- The first fixed vane row of a turbomolecular pump: it passes molecules from the top rotor row down to the second.
- The rotor is one piece and already in place, so the row can only come in from the sides.
- Datum: the row's underside. Rotor blades run above +11 and below −1, out to Ø216, clockwise from above, with their upper edges leading.
- Between those rows the rotor's body is Ø106. Blades start at radius 57 above and 66 below.
- Spacer rings grip the row's outer edge at 0 and +10, outside Ø218, within a bore of Ø222.8.
- The load is only this grip. The rotor, at up to 120 °C, radiates onto the row.
- One row per pump, 400 pumps a year.

Because the row has to enter sideways, it is two equal half rings, 800 a year, with 0.3 mm between their ends. Each is milled from aluminium 6061-T6 plate.

A half carries ten vanes that lean against the rotor's blades. Each vane twists 12.5° over its 10 mm height, which makes it about 39° steep at radius 57 and 23° at the tip.

Seen from above, a vane covers 14.5° of its 18° pitch. The 3.5° left is 3.5 mm wide at the root, so a cutter passes between the vanes, and every face can be reached from one side or the other. No vane crosses the split.

An inner rim 3 mm wide and an outer rim 3.3 mm wide tie the vanes. The inner one clears the rotor's body by 1 mm. The outer one, Ø222.6, is what the spacers grip.

The part in CadQuery (millimetres):

```python
"""Intake stator."""

from math import cos, radians, sin
import cadquery as cq

tip_r = 108
intake_vanes = (10, 57, 20, 12.5, 2)
inner_rim = 3
stator_r = 111.3
split_gap = 0.3


def polar(r, angle):
    return (r * cos(radians(angle)), r * sin(radians(angle)))


def ring(inner, outer, height):
    return cq.Workplane("XY").circle(outer).circle(inner).extrude(height)


height, root, count, twist, land = intake_vanes
trail = -(twist + land) / 2
vane = (
    cq.Workplane("XY")
    .polyline([polar(r, a) for r, a in ((root - 1, trail), (tip_r + 1, trail), (tip_r + 1, trail + land), (root - 1, trail + land))])
    .close()
    .twistExtrude(height, twist)
)

half_space = (
    cq.Workplane("XY", origin=(0, split_gap / 2, 0))
    .box(3 * stator_r, 2 * stator_r, height, centered=(True, False, False))
)
half = (
    ring(root - inner_rim, root, height)
    .union(ring(tip_r, stator_r, height))
    .intersect(half_space)
)
for i in range(count // 2):
    half = half.union(vane.rotate((0, 0, 0), (0, 0, 1), (i + 0.5) * 360 / count))

result = half
```
